- Two of these shells, joined at mid-plane, make a flat vacuum pocket that holds a pumping element between magnets.
- Datum: x = 0 at the pocket's mid-plane, y = 0 at the outer face of the end wall, z = 0 at mid-height.
- End wall: 5 mm thick, inward from y = 0. Its window is 55.7 mm wide and 187.7 mm high, with 5 mm corner radii; the pocket is welded into it at the wall's inner face.
- Element: 180.5 mm high, 46.6 mm wide over its screw heads, reaching y = 97. It slides in on edges that lie 21 to 22.5 mm from the mid-plane.
- Far end: closed by a flat welded cap. A cover's inner face lies at y = 105.1.
- Magnets: their faces are 29 mm from the mid-plane on both sides, and the wall must not disturb their field.
- Load: 1 bar from outside, at up to 400 °C.
- 2,400 needed a year.

Thin walls help the magnets, and atmosphere sets the limit. The broad face spans about 182 x 107 mm between its supports. At 2.5 mm it sees 0.478 x 0.1 x 107²/2.5² = 88 MPa as a clamped panel. 304L yields at about 90 MPa at 400 °C, so the margin is thin and to be tested; a 2 mm wall would see 137.

The shell is laser cut from 304L, which is nearly non-magnetic, and folded to a shallow channel with a 187 mm web and 27.5 mm legs. Two make a 55 mm pocket. Their seams run along the middle of the narrow faces, away from the magnets and open to the torch.

The inside bend radius is 2.5 mm, one thickness. That gives the 5 mm outside radius of the window, and keeps the inner floor flat out to 22.5 mm, where the element's edges run. The length of 109.5 mm starts flush with the wall's inner face and ends 0.6 mm short of the cover.

The model, in build123d:

```python
"""Pocket half, drawn lying on its broad face, not on the brief's datum.

Here x runs along the pocket's height from mid-height, y along its length from mid-length (the brief's y = 49.75),
and z from the broad face's outside (0) to the pocket's mid-plane (27.5).
"""

from build123d import *

POCKET_W, POCKET_H, POCKET_L, POCKET_T = 55, 187, 109.5, 2.5
width = POCKET_H
leg = POCKET_W / 2
length = POCKET_L
t = POCKET_T
r = POCKET_T

with BuildPart() as part:
    with BuildSketch(Plane.XZ):
        with Locations((0, leg)):
            RectangleRounded(width, 2 * leg, r + t)
            RectangleRounded(width - 2 * t, 2 * (leg - t), r, mode=Mode.SUBTRACT)
            Rectangle(width, leg, align=(Align.CENTER, Align.MIN), mode=Mode.SUBTRACT)
    extrude(amount=length / 2, both=True)

result = part.part
```
